Design one sheet of a motor's stator core; 54 sheets make a core 19 mm high, and 21,600 are needed a year. The core is bonded on a round seat of 96.9 mm diameter with one keyway 9 mm wide, and must not turn under 10 N m. Outside it runs a rotor whose 42 magnets have their inner faces on a 118 mm circle, with 0.5 mm of air between. The core carries 36 coils of 20 turns in 0.75 mm wire, wound from outside over a 0.2 mm insulating coat. The field alternates at up to 88 Hz, and cost counts for more than the last watt of iron loss.

At 88 Hz, sheet 0.35 mm thick keeps eddy loss in the whole core to about 1 W at 1.5 T, even in plain DC01. Silicon steel would lose less and cost more. A phosphate film insulates each sheet from the next. With about 1.4 m of edge per sheet, laser cutting would be slow, so a progressive die punches slots, bore and outline.

The sheet is 117 mm outside, which leaves the 0.5 mm gap, and 97 mm inside. Its 36 teeth have parallel sides 3.8 mm apart, so the flux density stays even along them. The yoke behind the slots is 1.9 mm: half a tooth, because a tooth's flux splits two ways. Slots are 8.1 mm deep. Their 3.6 mm mouths still leave 3.2 mm for the wire once coated. The four inner corners of each slot are rounded to 0.5 mm, because sharp corners on the slot punches would wear and chip early. A key 8.9 mm wide and 1.5 mm high takes the torque together with the bond.

The model, in CadQuery:

```python
"""Lamination. One stator sheet, with a key in its bore."""

from math import cos, radians, tan
import cadquery as cq

GLUE = 0.1
TEETH = 36
STATOR_D = 117
STATOR_BORE = 97
SHEET_T = 0.35
TOOTH_W, SLOT_ROOT, SLOT_TOP, SLOT_NECK, SLOT_MOUTH, SLOT_R = 3.8, 50.4, 57.4, 57.8, 3.6, 0.5
TOOTH_ANGLE = 360 / TEETH
KEY_W, KEY_H, KEY_ANGLE = 9, 1.5, 180  # the keyway also takes the leads


def slot_corners(coat=0):
    """One winding slot on +x between parallel-sided teeth: (x, y, corner radius)."""
    half = radians(TOOTH_ANGLE / 2)
    flank = [(x, x * tan(half) - (TOOTH_W / 2 + coat) / cos(half), SLOT_R - coat) for x in (SLOT_ROOT + coat, SLOT_TOP - coat)]
    side = [*flank, (SLOT_NECK - coat, SLOT_MOUTH / 2 - coat, 0), (STATOR_D / 2 + 1, SLOT_MOUTH / 2 - coat, 0)]
    return [*((x, -y, r) for x, y, r in side), *side[::-1]]


def slotted(outside, inside, coat=0):
    """A ring with the 36 winding slots."""
    slot = (
        cq.Workplane("XY")
        .polyline([corner[:2] for corner in slot_corners(coat)])
        .close()
        .extrude(SHEET_T)
        .edges("|Z")
        .filter(lambda e: abs(e.Center().y) > 2)
        .fillet(SLOT_R - coat)  # the four inner corners, not the mouth's
    )
    slots = (
        cq.Workplane("XY")
        .polarArray(0, TOOTH_ANGLE / 2, 360, TEETH)
        .eachpoint(lambda loc: slot.val().moved(loc))
    )
    ring = cq.Workplane("XY").circle(outside / 2).circle(inside / 2).extrude(SHEET_T)
    return ring.cut(slots)


sheet = slotted(STATOR_D, STATOR_BORE)
key = (
    cq.Workplane("XY")
    .box(2 * KEY_H, KEY_W - GLUE, SHEET_T, centered=(True, True, False))
    .edges("|Z")
    .fillet(SLOT_R)
    .translate((STATOR_BORE / 2, 0, 0))
    .rotate((0, 0, 0), (0, 0, 1), KEY_ANGLE)
)
lamination = sheet.union(key)

result = lamination
```
